The opening spring of a circuit breaker pulls on an arm of the main shaft, and the same point on the arm has to work a light link to the auxiliary switch; 2,000 a year, each for 20,000 operations. The arm is 16 mm thick with a 10 mm hole, and from its right face the spring's line of pull lies 12 mm outward, while the switch link, 5 mm thick with a 10.2 mm hole, runs beyond the arm's left face, 16.5 to 21.5 mm from the datum. The spring ends in an eye of 6 mm wire, 28 mm inside, and pulls with up to 850 N when the breaker is closed; the arm swings 42° while the spring hardly changes direction, so the eye must be able to slip round without wandering sideways.

Spring and switch link share one axis, on opposite sides of the arm, so a single post through the arm serves both. It has collars on either side of a groove, which makes it a turning job; I use C45 bar and blacken it.

The spring's eye lies in a groove 10 mm in diameter and 7 mm wide, centred 12 mm from the arm. That gives the 6 mm wire room to slip round as the arm swings, and the 14 mm collars beside it keep it in line. The eye passes easily over the outer collar when it is hooked on.

The inner collar bears on the arm's face. From there a 9.96 mm journal runs 22 mm through arm and switch link to a clip groove, leaving the link 0.5 mm of play on each side. The highest stress is where the journal enters the arm: 850 N × 12 mm = 10.2 N m on a section modulus of 97 mm³, or 105 MPa.

The model, in CadQuery:

```python
"""Spring post."""

import cadquery as cq

LINK_PIN_D = 10
CRANK_T = 16
SHORT_GRIP = 22
PIN_PLAY = 0.04
OPENING_ARM_X = -104
OPENING_SPRING_X = -84
POST_GROOVE = 10
HOOK_W = 7


def turned(points):
    """An outline in (radius, z), revolved."""
    return cq.Workplane("XZ").polyline(points).close().revolve(360, (0, 0, 0), (0, 1, 0))


def stepped(start, *steps, bore=0, edge=0.5):
    """Outline of a shaft from z = start through steps (diameter, to z), chamfered at both ends."""
    points, z = [], start
    for d, end in steps:
        points, z = points + [(d / 2, z), (d / 2, end)], end
    (first, _), (last, _) = points[0], points[-1]
    if edge:
        points = [(first - edge, start), (first, start + edge), *points[1:-1], (last, z - edge), (last - edge, z)]
    return [(bore / 2, start), *points, (bore / 2, z)]


def pin_steps(grip, d=LINK_PIN_D):
    """Head, journal, clip groove and tip."""
    return -3, (d + 4, 0), (d - PIN_PLAY, grip), (8, grip + 1.05), (d - PIN_PLAY, grip + 3.5)


groove = OPENING_ARM_X + CRANK_T / 2 - OPENING_SPRING_X

result = turned(stepped(groove - HOOK_W, (14, groove - HOOK_W / 2), (POST_GROOVE, groove + HOOK_W / 2), *pin_steps(SHORT_GRIP)[1:]))
```
